- Inside a robot's base, this part holds the cable bundle 118 mm in from the connector plate, so that twisting cables don't pull on the plugs.
- Datum: inner face of the plate; x across, y up from the foot of the base.
- Plate: two M5 threads at x = ±9, y = 102.
- Bundle: 31 mm thick, runs square to the plate, centre at x = 0, y = 54.5. It is held by a cable tie.
- Neighbours: a power socket ends at x = −33 and a signal socket begins at x = 25. A circuit board lies 12 mm off the plate, above y = 107.
- Load: allow 100 N square to the bundle.
- Dry, indoors. The plate goes in with everything mounted on it.
- 600 a year.

The bundle needs a stiff finger far from the plate, and the sockets leave a gap only 58 mm wide. An angle of 4 mm S355, laser cut, bent once on an 8 mm inside radius and zinc plated, does it in one piece.

- The foot is 40 mm long and 30 wide. Its two 5.5 mm holes lie 32 mm from the finger's outer face, clear of the bend. Foot and M5 heads stand 9 mm high, so they pass under the board.
- The finger reaches 130 mm from the plate. Its outer face lies at y = 70, where the 31 mm bundle rests against it.
- The finger is 20 mm wide, with a head of 28 mm over the last 5 mm. The head keeps the tie from slipping off.

At 100 N the neck's root sees 100 × 104 / (20 × 4² / 6) = 195 MPa, against a yield of 355.

The part in CadQuery (millimetres):

```python
"""Tie bar. z runs inward from the plate's inner face, x down from the brief's y = 70, and y along the brief's x."""

import cadquery as cq

CLEAR = {3: 3.4, 4: 4.5, 5: 5.5, 6: 6.6, 8: 9, 10: 11, 12: 13.5, 16: 18}

TIE_T, TIE_R, TIE_FOOT, TIE_WIDTH, TIE_NECK, TIE_HOLES, TIE_SPAN = 4, 8, 40, 30, 20, 32, (-9, 9)
TIE_LONG = 130
TIE_ROOT = 14
TIE_HEAD = (28, 5)

height = TIE_LONG
bend = TIE_R + TIE_T

bracket = (
    cq.Workplane("XZ")
    .moveTo(-TIE_FOOT, 0)
    .lineTo(-bend, 0)
    .tangentArcPoint((0, bend), relative=False)
    .lineTo(0, height)
    .lineTo(-TIE_T, height)
    .lineTo(-TIE_T, bend)
    .tangentArcPoint((-bend, TIE_T), relative=False)
    .lineTo(-TIE_FOOT, TIE_T)
    .close()
    .extrude(TIE_WIDTH / 2, both=True)
)

for side in (-1, 1):
    waste = (
        cq.Workplane("YZ")
        .polyline([
            (side * TIE_NECK / 2, TIE_ROOT),
            (side * TIE_WIDTH, TIE_ROOT),
            (side * TIE_WIDTH, height),
            (side * TIE_HEAD[0] / 2, height),
            (side * TIE_HEAD[0] / 2, height - TIE_HEAD[1]),
            (side * TIE_NECK / 2, height - TIE_HEAD[1]),
        ])
        .close()
        .extrude(-TIE_T)
    )
    bracket = bracket.cut(waste)

holes = (
    cq.Workplane("XY")
    .pushPoints([(-TIE_HOLES, y) for y in TIE_SPAN])
    .circle(CLEAR[5] / 2)
    .extrude(TIE_T)
)

result = bracket.cut(holes)
```
